The last pinion in a steering servo's gear train drives the output wheel. It turns on a fixed pin and carries its own driving disc above its teeth.

Heights start at the case's supporting face, in mm:

- Pin: ⌀1.5, hardened, right through.
- Output wheel: aluminium, module 0.4, 40 teeth, unshifted, from 0.2 to 4.7, axis 9.94 away. Reduction 40:9.
- Driving disc: 1.5 thick, from 5.2 to 6.7. Its hole fits nine such teeth cut down to ⌀3.66 and is countersunk to ⌀4.1 on top. The disc must never slip or lift.
- Upper thrust face: at 6.8.
- The motor's housing passes 2.6 from the axis.
- Torque: 0.27 N m at stall, which puts 148 N on the teeth.

The maker builds 10,000 servos a year, with one of these in each.

Nine teeth leave little metal round the pin: 0.68 mm between the tooth roots and the bore. I estimate 550 MPa at the roots in a stall, so the pinion is hobbed in 16MnCr5 and case-hardened. A profile shift of 0.35 thickens the teeth, and their tips still clear the motor's housing by about 0.26 mm.

The teeth run 5.1 mm, past both faces of the output wheel. Above them the same teeth continue, turned down to 3.7 mm, so they key the disc without a separate cut. The shoulder below carries the disc, and the spread top rim locks it.

Staking needs a soft end, and it squeezes the bore there. The top 0.75 mm is therefore drilled to 1.65 mm, and only the hard 1.53 mm bore below runs on the pin. An overall length of 6.6 mm leaves 0.2 mm of end play.

The part in CadQuery (millimetres):

```python
"""Third pinion, drawn as staked. z = 0 is its lower end, 0.1 mm above the case's supporting face when the end play is shared equally."""

import math
import cadquery as cq

lead_in = 0.3
edge_break = 0.1
third_pinion = (0.4, 9, 0.35)
cut_backlash = 0.01
gear_bore = 1.53
third_wheel_t = 1.5
third_face = 5.1
third_core = 3.7
stake_flare, stake_rim, gear_mouth = 0.15, 0.05, 2.1  # a cone punch spreads the core into the driving disc's countersink
stake_bore, soft_share = 1.65, 0.5  # the core's soft end closes as it is pressed and staked, so it is drilled clear of the pin


def tip_d(gear):
    return gear[0] * (gear[1] + 2 + 2 * gear[2])


def polar(r, angle):
    return r * math.cos(math.radians(angle)), r * math.sin(math.radians(angle))


def teeth(gear, thinner, pressure_angle=20):
    """Involute teeth, the first on +X."""
    module, count, shift = gear
    angle, pitch = math.radians(pressure_angle), module * count / 2
    base, root, tip = pitch * math.cos(angle), pitch - module * (1.25 - shift), tip_d(gear) / 2
    thick = module * (math.pi / 2 + 2 * shift * math.tan(angle)) - thinner

    def flank(r, side, turn):
        roll = math.acos(min(base / r, 1))
        return polar(r, turn + side * math.degrees(thick / (2 * pitch) + math.tan(angle) - angle - math.tan(roll) + roll))

    middle = base + 0.4 * (tip - base)
    outline = cq.Workplane("XY").moveTo(*flank(root, -1, 0))
    for k in range(count):
        turn = 360 * k / count
        outline = (
            outline.lineTo(*flank(base, -1, turn))
            .threePointArc(flank(middle, -1, turn), flank(tip, -1, turn))
            .threePointArc(polar(tip, turn), flank(tip, 1, turn))
            .threePointArc(flank(middle, 1, turn), flank(base, 1, turn))
            .lineTo(*flank(root, 1, turn))
            .threePointArc(polar(root, turn + 180 / count), flank(root, -1, turn + 360 / count))
        )
    return outline.close()


gear = third_pinion
face = third_face
core = third_core
core_l = third_wheel_t

top, head, hard_top = face + core_l, core / 2 + stake_flare, face + (1 - soft_share) * core_l
staked = [(core / 2, top - stake_rim - stake_flare), (head, top - stake_rim), (head, top), (gear_mouth / 2, top), (stake_bore / 2, top - (gear_mouth - stake_bore) / 2)]
relief = [(stake_bore / 2, hard_top), (gear_bore / 2, hard_top - 0.3 * (stake_bore - gear_bore))]
turned = (
    cq.Workplane("XZ")
    .polyline([(gear_bore / 2, edge_break), (gear_bore / 2 + edge_break, 0), (tip_d(gear), 0), (tip_d(gear), face), (core / 2, face), *staked, *relief])
    .close()
    .revolve(360, (0, 0), (0, 1))
)
pinion = teeth(gear, cut_backlash).extrude(top + lead_in).intersect(turned)

result = pinion
```
